Design the turning stem of a quarter-turn water valve, 9,000 a year, for 8.6 bar and 82 °C; all heights are from the valve body's face, positive outward. It runs in a 10 mm bore from -10 to 17 mm, with a 16 mm chamber below and a 0.5 mm thrust washer under the bore's shoulder, and drives a ceramic disc whose top is at -15 mm and has a slot 3.1 mm wide and 1.8 mm deep. A 2.5 x 20 mm cross pin has to meet the edges of windows open from -20 to -11 mm, and the handle, which can be forced with 100 N at 55.5 mm, sits from 29 mm up, with a socket for 22 teeth of module 0.4 between 34 and 39 mm and an M4 screw on top.

Water pushes the stem outward with 0.86 × 78.5 = 68 N, so its lower end is a 15 mm head that bears on the thrust washer. A tongue 3 mm thick and 1.7 mm long under the head drives the disc without reaching the slot's floor. The pin is pressed through the head at -12.8 mm, which puts it inside the windows with about 1 mm of brass above and below.

The shank is 9.94 mm, for a running fit. Two grooves, 7.6 mm in diameter, take 1.5 mm O-rings at 20% squeeze. A clip groove just above the bore keeps the stem from dropping in before the disc is fitted.

I turn it from brass bar, hob the teeth and chrome it. Below the teeth the stem is cut to 7.6 mm to let the hob run out. With the M4 hole inside, 5.6 N·m gives about 70 MPa of shear there.

The model, in CadQuery:

```python
"""Valve stem."""

from math import cos, radians, sin, tan
import cadquery as cq

M4_D, M4_CORE = 4, 3.3
GLAND = 1.2
GROOVE = 2
PLAY = 0.06  # off every shaft that runs
HEAD_Z = -15
CHAMBER_TOP = -10
DISC_BORE = 16
BARREL_TOP = 17
STEM_D, STEM_TOP, TONGUE_W, TONGUE_L = 10, 39, 3, 1.7
TEETH, MODULE, SPLINE_L = 22, 0.4, 5  # spline: a handle is set within 8 degrees, wherever its barrel tightens
SPLINE_D, SPLINE_ROOT = MODULE * (TEETH + 2), MODULE * (TEETH - 2.5)
STEM_RINGS = (-4, 2)
CLIP_D = 8
PIN_D = 2.5
PIN_TIGHT = 0.02
PIN_Z = -12.8
HANDLE_Z = 29


def rod(d, z0, z1):
    return cq.Workplane("XY", origin=(0, 0, z0)).circle(d / 2).extrude(z1 - z0)


def groove(d, z0, z1):
    return cq.Workplane("XY", origin=(0, 0, z0)).circle(d / 2 + 10).circle(d / 2).extrude(z1 - z0)


def spline():
    """The stem's teeth."""
    flank = [(d / 2, half) for d, half in ((SPLINE_ROOT, 0.4), (MODULE * TEETH, 0.31), (SPLINE_D, 0.1))]
    tooth = [(r, -half) for r, half in flank] + flank[::-1]
    angles = [radians(360 * k / TEETH) for k in range(TEETH)]
    points = [(x * cos(a) - y * sin(a), x * sin(a) + y * cos(a)) for a in angles for x, y in tooth]
    return cq.Workplane("XY", origin=(0, 0, STEM_TOP)).polyline(points).close().extrude(-SPLINE_L)


stem = rod(STEM_D - PLAY, HEAD_Z, HANDLE_Z).faces(">Z").edges().chamfer(0.5)
head = rod(DISC_BORE - 1, HEAD_Z - TONGUE_L, CHAMBER_TOP - 0.5).faces("<Z").edges().chamfer(0.3)
piece = (
    stem
    .union(rod(SPLINE_ROOT - 0.2, HANDLE_Z, STEM_TOP))  # room for the hob
    .union(spline())
    .union(head)
)

for z in STEM_RINGS:
    piece = piece.cut(groove(STEM_D - 2 * GLAND, z - GROOVE / 2, z + GROOVE / 2))
piece = piece.cut(groove(CLIP_D, BARREL_TOP + 0.2, BARREL_TOP + 1.3))  # DIN 6799 clip

# M4 thread, with a drill's point
tapped = (
    cq.Workplane("XZ")
    .polyline([
        (0, STEM_TOP),
        (M4_D / 2, STEM_TOP),
        (M4_D / 2, STEM_TOP - 9),
        (M4_CORE / 2, STEM_TOP - 9),
        (M4_CORE / 2, STEM_TOP - 11),
        (0, STEM_TOP - 11 - M4_CORE / 2 / tan(radians(140 / 2))),
    ])
    .close()
    .revolve(360, (0, 0, 0), (0, 1, 0))
)
flats = (
    cq.Workplane("XY", origin=(0, 0, HEAD_Z - TONGUE_L))
    .pushPoints([(-TONGUE_W / 2 - 5, 0), (TONGUE_W / 2 + 5, 0)])
    .rect(10, 30)
    .extrude(TONGUE_L)
)
pin = (
    cq.Workplane("YZ", origin=(0, 0, PIN_Z))
    .circle((PIN_D - PIN_TIGHT) / 2)
    .extrude(DISC_BORE / 2, both=True)
)

result = piece.cut(tapped).cut(flats).cut(pin)
```
